This plate is the moving platform of a robot's shelf lift, and carries its turntable. Origin at the turntable's axis, y rearward.

From below:
- four nut spacers at (±160, ±135), each with M6 threads 23.5 mm to either side in x; a 20 mm screw rises through each
- four 20 mm guide posts at (±100, ±180), ends tapped M8
- a gear reducer at (0, 200): pilot 50 mm, four M5 threads on 70 mm
- a flag for the lift's end switches, with 4.5 mm holes for M4 screws at (−21, −129) and (−9, −129)

On top:
- a slewing ring's fixed race, 210 mm bore, 274 mm outside, twelve 9 mm holes on 236 mm; its gear meshes at 200 mm centres, with 0.25 mm of backlash
- an M12 sensor at (76.5, −132.5), sensing face 3 mm above you, nut 4 mm high

A rotating tube, 155 mm across, passes through the middle. In a quick stop, an off-centre load puts 2.8 kN on one spacer. 300 a year.

Gear centres matter most here. They may be off by only about 0.3 mm before the backlash is gone, so the ring's seat, the holes of four 10 mm dowels that centre its bore, and the 50 mm pilot bore are all cut in one set-up. Nothing then needs adjusting.

The blank is 9.53 mm S235, laser cut, 388 × 436 mm. At a corner, 2.8 kN acts about 72 mm outside the ring; over some 190 mm of width, and the 9.03 mm that the seat leaves at the ring's edge, that gives about 78 MPa.

The ring's seat is 282 mm across and 0.5 mm deep, faced flat because a ball race copies its seat. Twelve M8 threads hold the ring. A 30 mm pocket, 2.5 mm deep, sinks the sensor's nut below its sensing face.

Holes for the spacers' and posts' screws have 1 mm of play, so screws and posts find their own lines before tightening. The middle opening is 170 mm. The plate is zinc plated, with the fitted faces masked.

The model, in CadQuery:

```python
"""Carrier."""

import math
import cadquery as cq

MOTOR_PILOT = 50
MOTOR_PCD = 70
SCREW_AT = (160, 135)
SCREW_D = 20
NUT_PCD = 47
GUIDE_AT = (100, 180)
CARRIER_T = 9.53
CARRIER_HOLE = 170
CARRIER_EDGE = [(55, -184), (80, -202), (125, -202), (194, -162), (194, -108), (150, -60), (150, 60), (194, 108), (194, 162), (125, 202), (55, 202), (38, 234)]
SWITCH_Y = -129
FLAG_X = -40
MODULE = 2.5
RING_TEETH = 140
PINION_TEETH = 20
RING_BORE = 210
RING_PCD = (236, 306)
RING_SEAT, RING_SEAT_DEPTH = 282, 0.5  # faced in one set-up with the bores of the ring's dowels and of the reducer's pilot
ZERO_SEAT, ZERO_SEAT_DEPTH = 30, 2.5  # sinks the zero switch's nut below its sensing face
RING_DOWEL, RING_PLAY, PILOT_PLAY = (10, 16), 0.04, 0.02  # four dowels centre the ring by its bore
CORNERS = [(-1, -1), (1, -1), (-1, 1), (1, 1)]  # front right, front left, rear right, rear left


def polar(r, angle):
    return r * math.cos(math.radians(angle)), r * math.sin(math.radians(angle))


def circle_of(r, count, start=0):
    return [polar(r, start + k * 360 / count) for k in range(count)]


def four(x, y):
    return [(sx * x, sy * y) for sx, sy in CORNERS]


def moved(spots, by):
    return [(x + by[0], y + by[1]) for x, y in spots]


SCREWS = four(*SCREW_AT)
GUIDES = four(*GUIDE_AT)
MOTOR_HOLES = circle_of(MOTOR_PCD / 2, 4, 45)
SPACER_HOLES = circle_of(NUT_PCD / 2, 2)
INNER_RING_HOLES = circle_of(RING_PCD[0] / 2, 12, 15)
RING_DOWELS = circle_of((RING_BORE - RING_PLAY - RING_DOWEL[0]) / 2, 4)


def round_each(spots, centres):
    return [spot for centre in centres for spot in moved(spots, centre)]


FLAG_SCREWS = [(FLAG_X + x, SWITCH_Y) for x in (19, 31)]
PINION_Y = MODULE * (RING_TEETH + PINION_TEETH) / 2
ZERO_AT = polar(RING_PCD[1] / 2, -60)
CARRIER_THREADS = {4: FLAG_SCREWS, 8: INNER_RING_HOLES}


carrier = (
    cq.Workplane("XY")
    .polyline(CARRIER_EDGE + [(-x, y) for x, y in CARRIER_EDGE[::-1]])
    .close()
    .extrude(CARRIER_T)
    .edges("|Z")
    .fillet(10)
    .faces(">Z")
    .workplane(origin=(0, 0, CARRIER_T))
    .hole(CARRIER_HOLE)
    .pushPoints(SCREWS)
    .hole(SCREW_D + 4)
    .pushPoints(round_each(SPACER_HOLES, SCREWS))
    .hole(7)  # nuts and posts find their places before their screws are tightened
    .pushPoints(GUIDES)
    .hole(9)
    .pushPoints([(0, PINION_Y)])
    .hole(MOTOR_PILOT + PILOT_PLAY)  # H8
    .pushPoints(RING_DOWELS)
    .hole(RING_DOWEL[0] - 0.02)
    .pushPoints(moved(MOTOR_HOLES, (0, PINION_Y)))
    .hole(5.5)
    .pushPoints([ZERO_AT])
    .hole(12.4)
)
for size, spots in CARRIER_THREADS.items():
    carrier = carrier.pushPoints(spots).hole(size)
carrier = (
    carrier.pushPoints([(0, 0)])
    .circle(RING_SEAT / 2)
    .cutBlind(-RING_SEAT_DEPTH)
    .pushPoints([ZERO_AT])
    .circle(ZERO_SEAT / 2)
    .cutBlind(-ZERO_SEAT_DEPTH)
)

result = carrier
```
